Design the coil former for one phase of a 15 mm can motor. It carries 178 turns of 0.10 enamelled copper, about 15 ohm, and two terminal pins.

Heights run from the outside of the shell's bottom. Inside, the shell is 14 across, its floor at 0.5, its corner R0.5. An iron ring lies from 4.3 to 4.8, cut flat 6.2 from the axis at the terminals; the shell's window there is 7 wide, from 3.1 up. Floor and ring each send five claws into your bore, with R0.4 bends and outer corners at radius 4.66. A centring piece reaches radius 5.18 at height 0.55.

The pins are 0.5 round and 3.7 long, the inner end flattened to 1.0 x 0.2. They lie at height 4.2, 2.25 to one side and 0.75 to the other; tips reach 10.9 from the axis. A board starts at 9.7.

Coils may reach 135 °C; the pins are soldered. Yearly: 40,000.

Hot coils and soldered pins rule out common plastics. PPS with 40 % glass melts at 280 °C and is stiff in thin walls. It is moulded round the two pins.

The 9.4 mm bore passes the claw corners with 0.04 mm. A 0.7 chamfer at each end clears the claw bends, and the centring piece by 0.17 axially. Barrel and flanges are 0.8 mm thick. This leaves a winding room 2.2 wide at the rim, from 11 mm diameter outwards. A coil wound to 13.6 has a mean turn of 38.6 mm, so 178 turns are 6.9 m, or 15 ohm. The flanges taper by 0.1 so that the two slides which form the room can leave.

The flanges are 13.8 across, and the lower one is chamfered by 0.4 for the shell's corner. A terminal block, 6.9 wide, leaves through the window and ends 9 mm from the axis. It grips 1.8 mm of each pin and leaves 0.7 before the board for the coil ends.

The part in CadQuery (millimetres):

```python
"""Bobbin. z = 0 is the outside of the bottom of the shell, here the cup; the terminals leave toward +x. The yoke is the iron ring."""

import cadquery as cq

CUP_H = 4.8
CUP_WINDOW_W = 7
IRON = 0.5  # sheet of cups and yokes
YOKE_FLAT = 6.2  # from the axis; keys the yoke to the terminal block
BOBBIN_BORE = 9.4
BOBBIN_CHAMFER = 0.7
BOBBIN_WALL = 0.8
BARREL_D = BOBBIN_BORE + 2 * BOBBIN_WALL
BARREL_FILLET = 0.25
FLANGE_D = 13.8
FLANGE_CHAMFER = 0.4  # clears the corner of the cup
FLANGE_TAPER = 0.1
BOBBIN_TOP = CUP_H - IRON
BLOCK_W = CUP_WINDOW_W - 0.1
BLOCK_ROOT = YOKE_FLAT + 0.05
BLOCK_END = 9
PIN_D = 0.5
PIN_L = 3.7
PIN_DEPTH = 1.8  # in the block
PIN_CHAMFER = 0.1
PIN_FLAT_L = 0.5  # a swaged end anchors the pin in the block
PIN_FLAT_T = 0.4 * PIN_D
PIN_FLAT_W = 2 * PIN_D
PIN_RUN_OUT = 1.2 * PIN_D
PIN_PITCH = 1.5
PIN_OFFSET = 0.6  # below the cup's rim
PIN_YS = (-1.5 * PIN_PITCH, 0.5 * PIN_PITCH)  # on one bobbin
FROM_LEFT = (False, True, False)
WINDING_LOW = IRON + BOBBIN_WALL
WINDING_HIGH = BOBBIN_TOP - BOBBIN_WALL
PIN_Z = CUP_H - PIN_OFFSET


def winding_room():
    """The room between the bobbin's flanges."""
    return (
        cq.Workplane("XZ")
        .polyline([
            (BARREL_D / 2, WINDING_LOW + FLANGE_TAPER),
            (FLANGE_D / 2, WINDING_LOW),
            (FLANGE_D / 2, WINDING_HIGH),
            (BARREL_D / 2, WINDING_HIGH - FLANGE_TAPER),
        ])
        .close()
        .revolve(360, (0, 0, 0), (0, 1, 0))
        .edges(cq.selectors.RadiusNthSelector(0))
        .fillet(BARREL_FILLET)
    )


def make_terminal_pin():
    return (
        cq.Workplane("XY")
        .rect(PIN_FLAT_T, PIN_FLAT_W)
        .extrude(PIN_FLAT_L)
        .faces(">Z")
        .workplane()
        .rect(PIN_FLAT_T, PIN_FLAT_W)
        .workplane(offset=PIN_RUN_OUT)
        .circle(PIN_D / 2)
        .loft()
        .faces(">Z")
        .workplane()
        .circle(PIN_D / 2)
        .extrude(PIN_L - PIN_FLAT_L - PIN_RUN_OUT)
        .faces(">Z")
        .edges()
        .chamfer(PIN_CHAMFER)
    )


room, pin = winding_room(), make_terminal_pin()
bobbin = (
    cq.Workplane("XY", origin=(0, 0, IRON))
    .circle(FLANGE_D / 2)
    .extrude(BOBBIN_TOP - IRON)
    .faces("<Z")
    .edges()
    .chamfer(FLANGE_CHAMFER)
    .faces(">Z")
    .workplane()
    .hole(BOBBIN_BORE)
    .edges(cq.selectors.RadiusNthSelector(0))
    .chamfer(BOBBIN_CHAMFER)  # clears the claws' bends and the centring piece
    .cut(room)
)

# Terminal block, on a web from the inner flange
web = cq.Workplane("XY", origin=(BARREL_D / 2, 0, WINDING_HIGH)).box(
    BLOCK_END - BARREL_D / 2, BLOCK_W, BOBBIN_WALL, centered=FROM_LEFT
)
block = cq.Workplane("XY", origin=(BLOCK_ROOT, 0, BOBBIN_TOP)).box(
    BLOCK_END - BLOCK_ROOT, BLOCK_W, IRON, centered=FROM_LEFT
)
bobbin = bobbin.union(web).union(block)
for y in PIN_YS:
    bobbin = bobbin.cut(
        pin.rotate((0, 0, 0), (0, 1, 0), 90).translate((BLOCK_END - PIN_DEPTH, y, PIN_Z))
    )

result = bobbin
```
